On a hand-guided lifter, each hand holds a rubber grip that stands off a cross bar, with a control box or a switch above it. This part joins the three. Heights are from the bar's axis.

- The bar is a steel tube, 25 mm outside. The part must go on from its end, and turn and slide to suit the operator before it is fixed.
- The grip has an M10 stem that enters 16 mm. Its axis is square to the bar, at height 40, and points to the operator.
- The control box sits flat at height 58, on two M5 screws, 14 and 38 mm beyond the bar's axis on the side away from the operator.
- A hand pushes with 150 N, up to 90 mm from the bar's axis.
- Indoors, bare hands nearby.
- 24 a year.

The angle has to be adjustable, so the part grips the bar by friction: a 25 mm bore, a 2 mm slit below it and one M8 screw across the slit. One ear is drilled through at 9 mm and the other is tapped.

The push twists the clamp with 150 N x 0.09 m = 14 N m. A screw pull of only 5 kN already holds 2 x 0.15 x 5 kN x 12.5 mm = 19 N m, and an M8 gives far more.

It is milled from 20 mm 6061-T6 plate as one flat outline, with all the other holes drilled from its edges. Beside the bore the wall is about 6 mm, thin enough to close on the bar.

Above, the block widens to 75 mm. The M10 hole enters 26 mm from the operator's side at height 40, and two M5 holes, 15 mm deep, enter the top face at 58 mm. The outer corners are rounded for the hands.

CAD program (build123d, mm):

```python
"""Grip clamp."""

from build123d import *

CLEAR = {3: 3.4, 4: 4.5, 5: 5.5, 6: 6.6, 8: 9, 10: 11, 12: 13.5, 16: 17.5, 20: 22}
BAR_D = 25
BLOCK_T = 20
BLOCK_X = (-25, 50)
BLOCK_TOP = 58
GRIP_UP = 40
CASE_BOLTS = (14, 38)
CLAMP_TAIL = 32
CLAMP_SLIT = 2


def outline(*corners):
    """A sketch through corners (x, y) or (x, y, radius)."""
    with BuildSketch(mode=Mode.PRIVATE) as sketch:
        Polygon(*[corner[:2] for corner in corners], align=None)
        for x, y, *radius in corners:
            if radius:
                fillet(sketch.vertices().sort_by_distance((x, y, 0))[0], *radius)
    return sketch.sketch


def facing(point, direction):
    """A place whose z points along direction."""
    return Location(Plane(point, z_dir=direction))


def holes(d, points=((0, 0),)):
    """Through holes along z in the piece being built."""
    with Locations(*points):
        Cylinder(d / 2, 4000, mode=Mode.SUBTRACT)


def sink(d, depth, places):
    """Blind holes from each place against its z."""
    with Locations(*places):
        Cylinder(d / 2, depth, align=(Align.CENTER, Align.CENTER, Align.MAX), mode=Mode.SUBTRACT)


def block(x0, x1, y0, y1, z0, z1, mode=Mode.ADD):
    with Locations((x0, y0, z0)):
        Box(x1 - x0, y1 - y0, z1 - z0, align=Align.MIN, mode=mode)


def clamp_outline():
    rear, front = BLOCK_X
    return outline((-18, -CLAMP_TAIL, 3), (18, -CLAMP_TAIL, 3), (18, -5, 10), (front, 36, 8), (front, BLOCK_TOP, 3), (rear, BLOCK_TOP, 3), (rear, 10, 10), (-18, -5, 10))


with BuildPart() as clamp:
    extrude(clamp_outline(), BLOCK_T)
    holes(BAR_D)
    block(-CLAMP_SLIT / 2, CLAMP_SLIT / 2, -CLAMP_TAIL, 0, 0, BLOCK_T, Mode.SUBTRACT)
    sink(CLEAR[8], 18, [facing((-18, -22, BLOCK_T / 2), (-1, 0, 0))])
    sink(8, 18, [facing((18, -22, BLOCK_T / 2), (1, 0, 0))])
    sink(10, 26, [facing((BLOCK_X[0], GRIP_UP, BLOCK_T / 2), (-1, 0, 0))])
    sink(5, 15, [facing((x, BLOCK_TOP, BLOCK_T / 2), (0, 1, 0)) for x in CASE_BOLTS])

result = clamp.part
```
